Under the rear rail of a farm robot hang a computer and a solar charger, and one part must carry both and keep falling rain off them. The rail is 30 mm square, with a nut slot for M6 along the middle of its underside. Each unit is a sealed case 116 mm wide and 62 mm high, 56 or 44 mm deep, with four M4 threads in its back on a 96 × 48 mm grid and its sockets facing down. They weigh 0.52 and 0.43 kg, and bumps reach 3 g. The room is 300 mm along the rail, 90 mm down from its underside and 75 mm forward from its rear face. The cases must be able to shed heat to the air. The maker builds 20 robots a year.

Two cases side by side need 232 mm, and I leave 8 mm between them. A folded box 262 mm wide, 74 mm high and 62 mm deep covers both. It has a back, a top and two sides. The underside stays open for plugs and the front for air.

The material is 1.5 mm 5052 sheet, laser-cut, folded along three edges and powder coated. The corners stay unwelded, as the units are sealed themselves and only need a roof over them.

The units screw to the back sheet through eight 4.5 mm holes. Two 6.6 mm holes in the top, 200 mm apart, take the screws into the rail. With the hood's own 0.17 kg, the load at 3 g is 1.12 × 9.81 × 3 = 33 N. It hangs about 25 mm ahead of the back's rear face and the screws sit at 13 mm, so the top pries on the rail where its rear bend ends, at 3 mm. The screws then pull 33 × 22 / 10 = 73 N, or 36 N each, which an M6 carries easily. The units sit 8 mm below the top, which leaves room for the M6 heads. The deepest case ends 4.5 mm inside the sides' front edges.

The model, in CadQuery:

```python
"""Hood. Drawn on its rear face: x along the rail, y up, flanges toward the front.

y = 0 is the rail's underside; z = 0 lies 2 mm ahead of the rail's rear face.
"""

import math

import cadquery as cq

CLEAR = {3: 3.4, 4: 4.5, 5: 5.5, 6: 6.6, 8: 9}  # clearance holes, ISO 273 medium
COVER_T = 1.5
END_X = 325
HOOD_X = 338
HOOD_L = 262
HOOD_H = 74
HOOD_DEPTH = 62
HOOD_BOLTS = (-100, 100)
UNIT_Y = 62
UNIT_H = 62
UNIT_TOP = 8
UNIT_GRID = (96, 48)
SIDES = (-1, 1)
CORNERS = [(sx, sy) for sx in SIDES for sy in SIDES]


def grid(across, along, x=0, y=0):
    return [(x + i * across / 2, y + j * along / 2) for i, j in CORNERS]


def flange(plane, start, length, height, t):
    """A square upward bend and its flange on a sheet's edge; the flange's outside lies 2 t beyond the edge."""
    c = math.sqrt(0.5)
    return (
        cq.Workplane(plane, origin=start)
        .threePointArc((2 * t * c, 2 * t * (1 - c)), (2 * t, 2 * t))
        .lineTo(2 * t, height)
        .lineTo(t, height)
        .lineTo(t, 2 * t)
        .threePointArc((t * c, t * (2 - c)), (0, t))
        .close()
        .extrude(length)
    )


t = COVER_T
w, top = HOOD_L / 2 - 2 * t, -2 * t
screws = [p for side in SIDES for p in grid(*UNIT_GRID, side * UNIT_Y, -UNIT_TOP - UNIT_H / 2)]

sheet = (
    cq.Workplane("XY")
    .moveTo(0, (top - HOOD_H) / 2)
    .rect(2 * w, HOOD_H + top)
    .pushPoints(screws)
    .circle(CLEAR[4] / 2)
    .extrude(t)
)
top_flange = flange("YZ", (1 - w, top, 0), 2 * (w - 1), HOOD_DEPTH, t)
side_flange = flange("XZ", (w, top - 1, 0), HOOD_H + top - 1, HOOD_DEPTH, t)
bolts = (
    cq.Workplane("XZ", origin=(0, 0, HOOD_X - END_X))
    .pushPoints([(x, 0) for x in HOOD_BOLTS])
    .circle(CLEAR[6] / 2)
    .extrude(t)
)

hood = (
    sheet.union(top_flange)
    .union(side_flange)
    .union(side_flange.mirror("YZ"))
    .cut(bolts)
)

result = hood
```
